- Passes the drive from a central upright shaft to a lapping machine's upper plate, which is lowered over it and lifted clear for each batch.
- Shaft: 50 mm across, from a shoulder 61 mm across (datum) to +133 mm. Its key is 14 mm wide and 125 mm long with round ends, and stands out 3.5 mm. An M16 screw in the shaft's end holds the part down, through a washer 70 mm across and 8 mm thick.
- Plate: four rollers, 22 mm across, 90° apart, axes radial. They work between radii of 97 and 109 mm at +77 mm, and arrive from above at any angle.
- The plate's flange, 250 mm in the bore, passes over the part.
- Below, a boss 160 mm across turns at another speed, its top at -4 mm. It holds the shaft's seal, which slurry must not reach. The gear round it ends at -20 mm.
- 900 N m at most, at 18 rpm.
- Wet with alumina slurry.
- Quantity: 40 a year.

The plate comes down at any angle, so the drum offers twelve slots for four rollers; it is never more than 15° from a fit. The slots are open at the top and flare from 22.5 to 59 mm, a little past the 57 mm (2 x 110 x sin 15°) at which they meet at the rim, so that each rib ends in a ridge, which steers the rollers in. A flare to 49 mm would leave a flat 2 to 6 mm wide on each rib, on which a roller could stand.

The flared top 30 mm is cut 17.5 mm deep. At the 14 mm of the slots below, their flat floors would leave corners of the wall between them, 96 / cos 15° = 99.4 mm from the axis, under the rollers' inner ends at 97 mm. A roller that came down more than 8° from a slot's middle (cos 8.2° = 96 / 97), nearly one time in two, could stand there. The deeper cut brings the corners in to 92.5 / cos 15° = 95.8 mm; the cutter may leave a radius of 10 mm in its lower corners. The drum is solid behind the flare, so the wall further down keeps its thickness.

The drum is 220 mm across and passes the flange with 15 mm to spare. Slots 14 mm deep leave 1 mm behind the rollers. Shared equally, each roller pushes with 900 / 0.103 / 4 = 2.2 kN; with 0.5 mm of play in the slots, that sharing has to be tested.

The hub is 134 mm long to use the whole key, which presses with 36000 / (111 x 3.5) = 93 N/mm².

Round the hub the drum is hollow. Its skirt, 168 mm inside, hangs 12 mm down over the boss and sheds slurry away from the seal. The wall behind the slots is 12 mm.

It is a foam casting in ductile iron GJS-600, turned, with milled slots, a broached keyway and a ground bore, then painted.

The part in CadQuery (millimetres):

```python
"""Driver drum, upright. z = 0 is the skirt's lower edge; the shaft's shoulder, the brief's datum, lies at z = 16."""

from math import pi, tan
import cadquery as cq


class Key:
    """A DIN 6885 A key on the +x side of its shaft."""

    def __init__(self, shaft, b, h):
        self.shaft = shaft
        self.b = b
        self.h = h


class Ring:
    """A bearing, seal, lock nut, spacer or washer."""

    def __init__(self, bore, d, b):
        self.bore = bore
        self.d = d
        self.b = b


KEY_DEPTH = {7: 4, 8: 5, 9: 5.5, 11: 7, 12: 7.5, 14: 9}
KEY_PLAY, KEY_ROOM = 0.02, 0.4  # beside and over a key in its hub
HARD_CORNER = 0.5
END_WASHER = Ring(17.5, 70, 8)
SUN_BOSS_D = 160
SUN_BOSS_TOP = 1158
DRIVER_D, DRIVER_Z, DRIVER_TOP, DRIVER_SEAT, DRIVER_HUB, DRIVER_SLOTS, SLOT_W, SLOT_DEEP = 220, 1146, 1318, 1296, 90, 12, 22.5, 14
FLARE_DEEP = 17.5  # brings the corners between the slots inside the rollers' inner ends
DRIVER_HUB_Z = SUN_BOSS_TOP + 4
DRIVER_KEY = Key(50, 14, 9)


def keyway_top(key):
    return key.shaft / 2 - KEY_DEPTH[key.h] + key.h + KEY_ROOM


def keyed_bore(key, z0, z1, play=KEY_PLAY):
    top = keyway_top(key)
    keyway = (
        cq.Workplane("XY", origin=(top / 2, 0, z0))
        .rect(top, key.b + play)
        .extrude(z1 - z0)
        .edges("|Z")
        .fillet(HARD_CORNER)
    )
    return cq.Workplane("XY", origin=(0, 0, z0)).circle(key.shaft / 2).extrude(z1 - z0).union(keyway)


def driver_slot():
    """The slots flare at the top and meet in a ridge on each rib, so that the ribs steer the rollers in."""
    high, mouth = DRIVER_TOP - DRIVER_Z, DRIVER_D / 2 * tan(pi / DRIVER_SLOTS)
    side = [(SLOT_W / 2, 20), (SLOT_W / 2, high - 30), (mouth, high), (mouth, high + SLOT_W)]
    flare = (
        cq.Workplane("YZ", origin=(DRIVER_D / 2 - FLARE_DEEP, 0, 0))
        .polyline([*side[1:], *((-y, z) for y, z in side[:0:-1])])
        .close()
        .extrude(FLARE_DEEP + 1)
    )
    return (
        cq.Workplane("YZ", origin=(DRIVER_D / 2 - SLOT_DEEP, 0, 0))
        .polyline([*side, *((-y, z) for y, z in side[::-1])])
        .close()
        .extrude(SLOT_DEEP + 1)
        .edges("|X")
        .edges("<Z")
        .fillet(10)
        .union(flare)
    )


hub, high, seat, skirt = DRIVER_HUB_Z - DRIVER_Z, DRIVER_TOP - DRIVER_Z, DRIVER_SEAT - DRIVER_Z, SUN_BOSS_D + 8
profile = [(0, hub), (DRIVER_HUB, hub), (DRIVER_HUB, seat - 20), (skirt, seat - 20), (skirt, 0), (DRIVER_D, 0), (DRIVER_D, high), (END_WASHER.d + 10, high), (END_WASHER.d + 10, seat), (0, seat)]
drum = (
    cq.Workplane("XZ")
    .polyline([(d / 2, z) for d, z in profile])
    .close()
    .revolve(360, (0, 0, 0), (0, 1, 0))
)
drum = drum.edges("%CIRCLE").filter(lambda e: abs(e.Center().z - (seat - 20)) < 0.01).fillet(8)
drum = drum.faces(">Z").edges(cq.selectors.RadiusNthSelector(-1)).fillet(3)

slot = driver_slot()
for i in range(DRIVER_SLOTS):
    drum = drum.cut(slot.rotate((0, 0, 0), (0, 0, 1), i * 360 / DRIVER_SLOTS))

result = drum.cut(keyed_bore(DRIVER_KEY, 0, seat))
```
